Where a submarine thruster's propeller shaft leaves its pod, it needs support close to the propeller. The datum is the rear face of a lip seal 8 mm across. Behind it the pod's 8 mm pocket goes on for 1 mm, then a 6 mm bore runs out to the pod's tip at 6 mm. The shaft's ground journal, 3.96 mm across, ends at 16 mm, and the propeller's nut begins at 19 mm. The front of the shaft is held by the motor's bearing, 7 mm ahead of the datum, which also takes the thrust. Allow 4 N sideways at the propeller, 25 mm back, at 5,700 rpm in fresh water. There are two per craft, 20 a year.

The bearing works wet and greased, so I turn it from phosphor bronze, which runs well on a ground steel journal and doesn't corrode in fresh water.

It goes in from the pod's inside. A flange 7.8 mm across and 1 mm thick stops on the pocket's floor and gives the lip seal a flat back. The 5.95 mm outside leaves a thin gap for glue in the 6 mm bore. The tube is 15.5 mm long, so it ends 3.5 mm ahead of the nut.

Only the last 6 mm bear, at 4.0 mm bore, as near the propeller as the journal allows. Ahead of that the bore opens to 4.4 mm, and this room is packed with grease between bearing and seal.

By levers about the motor's bearing, 4 N becomes 4 × 32 / 19.5 = 6.6 N here, or 0.28 MPa over 3.96 × 6 mm. The journal slides at 1.2 m/s, which is light duty for greased bronze.

The part in OpenSCAD (millimetres):

```openscad
// Stern tube.

$fn = 96;

POD_TAIL = -20.5;
POD_TAIL_WALL = 4.5;
MOTOR_BOSS = 1.6;
// rotary lip seal 4 x 8 x 2
LIP_SEAL_D = 8;
LIP_SEAL = 2;
RUNNING_GAP = 0.5;
TUBE_D = 5.95;
TUBE_END = -40;
// packed with grease from its bearing to the seal
TUBE_BORE = 4;
TUBE_BEARING = 6;
TUBE_GREASE_D = 4.4;
TUBE_FLANGE = 1;
COUPLING_HEAD = 4;
MOTOR_FACE = POD_TAIL + POD_TAIL_WALL;
COUPLING_X = MOTOR_FACE - MOTOR_BOSS - 0.4;
TUBE_X = COUPLING_X - COUPLING_HEAD - RUNNING_GAP - LIP_SEAL;
TUBE_LENGTH = TUBE_X - TUBE_END;
TUBE_CHAMFER = 0.4;

flange_d = LIP_SEAL_D - 0.2;
bearing = TUBE_LENGTH - TUBE_BEARING;

module tube() {
    rotate_extrude()
        polygon([
            [TUBE_GREASE_D / 2, 0],
            [flange_d / 2, 0],
            [flange_d / 2, TUBE_FLANGE],
            [TUBE_D / 2, TUBE_FLANGE],
            [TUBE_D / 2, TUBE_LENGTH - TUBE_CHAMFER],
            [TUBE_D / 2 - TUBE_CHAMFER, TUBE_LENGTH],
            [TUBE_BORE / 2, TUBE_LENGTH],
            [TUBE_BORE / 2, bearing],
            [TUBE_GREASE_D / 2, bearing]
        ]);
}

tube();
```
